Design the rotating core that carries a robot's forearm in its bearings and joins it to the gear that rolls it.

Positions in mm forward from the gear's output face:

- Gear: a Ø44 centring bore and twelve M6 threads on Ø60.
- Two taper roller bearings, bore 80, back to back: cones at 1 to 21 and 26 to 46. A 1 mm shim between gear and rear cone sets the preload.
- A shaft seal runs on Ø100 between 47 and 56.
- The forearm's spacer meets a face at 68. It is centred on Ø100, held by eight M8 screws on Ø84 and clocked by a Ø6 dowel on the same circle.
- A Ø28 cable tube passes through the centre. Its Ø48 flange takes four M4 screws on Ø39 and seals on a 1.5 mm O-ring.

Load: 280 N m of torque and 1200 N m of tilt at peak. Grease inside, splashes outside. 300 a year.

Bearings, seal and gear must share one axis, so spigot, both bearing seats and seal track are turned in one chucking. The material is quenched and tempered 42CrMo4. Steel also expands with the bearings, so fit and preload hold as the joint warms.

- The seats are 80.02 mm, a light press for the cones. The step up to Ø100 is the front cone's shoulder, and its outside is the seal track.
- Twelve M6 screws of class 12.9 run the length of the hub into the gear. At 16 kN each they hold 12 × 16 × 0.15 × 30 mm = 860 N m by friction, against 280. Grease can creep along their holes into the cup, so they are set in liquid sealant.
- A Ø71 cup, 12 mm deep, sinks their heads and the tube's flange below the front face.
- The M8 threads lie in the rim round that cup, with 4 mm of steel outside them.
- A small recess round the central bore takes the O-ring.

Holes are made on the mill, and the hub is blackened.

CAD program (CadQuery, mm):

```python
"""Forearm hub. +z is forward; z = 0 is the face by which the gear's case is bolted, 4 behind its output face."""

import math
import cadquery as cq

LEAD = 0.5  # lead-in chamfer of seats and spigots
PLAY = 0.04  # a spigot is this much under its seat
PRESS = 0.02  # the cones' seats are this much over the cones' bore
PITCH = {3: 0.5, 4: 0.7, 5: 0.8, 6: 1, 8: 1.25, 10: 1.5, 12: 1.75}
CLEAR = {3: 3.4, 4: 4.5, 5: 5.5, 6: 6.6, 8: 9, 10: 11, 12: 13.5}
POINT = math.tan(math.radians(20))  # of a 140 degree drill


def turned(corners):
    """Revolves an outline of (radius, height) corners about z."""
    return cq.Workplane("XZ").polyline(corners).close().revolve(360, (0, 0, 0), (0, 1, 0))


def drilled(at, d, depth):
    """Drilled holes with a pointed end, their mouths at the points of a workplane."""
    r = d / 2
    tool = turned([(0, -depth - r * POINT), (r, -depth), (r, 0), (0, 0)]).val()
    return at.eachpoint(lambda place: tool.moved(place), True)


def tapped(at, m, length):
    """Tapped holes; the drill goes three pitches deeper than the thread."""
    r, core = m / 2, round(m - PITCH[m] + 0.001, 1) / 2
    depth = length + 3 * PITCH[m]
    tool = turned([(0, -depth - core * POINT), (core, -depth), (core, -length), (r, -length), (r, 0), (0, 0)]).val()
    return at.eachpoint(lambda place: tool.moved(place), True)


TUBE4 = (28, 24)
BEARING4 = (80, 110, 20, 16)
SEAL_NOSE = (100, 115, 9)
CUP_BACKS = (25, 30)  # backs of the bearings' cups; these, HUB_WEB and HUB_END are measured forward from z = 0
HUB_WEB = 60
HUB_END = 72
BORE4 = 44

CONE_R = BEARING4[0] / 2
HEAD_R = SEAL_NOSE[0] / 2
TUBE_R = TUBE4[0] / 2
SPIGOT_R = (BORE4 - PLAY) / 2
HUB_BACK, HUB_SHOULDER = 4, CUP_BACKS[1] + BEARING4[2]
HUB = [
    # outside, in the order of rising z
    (SPIGOT_R - LEAD, HUB_BACK - 3),
    (SPIGOT_R, HUB_BACK - 3 + LEAD),
    (SPIGOT_R, HUB_BACK),
    (CONE_R - LEAD, HUB_BACK),
    (CONE_R + PRESS / 2, HUB_BACK + 2),
    (CONE_R + PRESS / 2, HUB_SHOULDER),
    (HEAD_R - LEAD, HUB_SHOULDER),
    (HEAD_R, HUB_SHOULDER + LEAD),
    (HEAD_R, HUB_END - 1.5),
    (HEAD_R - 0.7, HUB_END),
    # inside, back down
    (35.5, HUB_END),
    (35.5, HUB_WEB),
    (TUBE_R + 2.05, HUB_WEB),
    (TUBE_R + 2.05, HUB_WEB - 1.2),
    (TUBE_R, HUB_WEB - 1.2),
    (TUBE_R, HUB_BACK - 3 + LEAD),
    (TUBE_R + LEAD, HUB_BACK - 3),
]

web = cq.Workplane("XY", origin=(0, 0, HUB_WEB))
end = cq.Workplane("XY", origin=(0, 0, HUB_END))

HUB_SCREWS = web.polarArray(60 / 2, 15, 360, 12).circle(CLEAR[6] / 2).extrude(HUB_BACK - HUB_WEB)
HUB_TUBE_SCREWS = tapped(web.polarArray(39 / 2, 45, 360, 4), 4, 7.5)
HUB_THREADS = tapped(end.polarArray(84 / 2, 22.5, 360, 8), 8, 14)
HUB_DOWEL = drilled(end.pushPoints([(42, 0)]), 6, 8)

result = (
    turned(HUB)
    .cut(HUB_SCREWS)
    .cut(HUB_TUBE_SCREWS)
    .cut(HUB_THREADS)
    .cut(HUB_DOWEL)
)
```
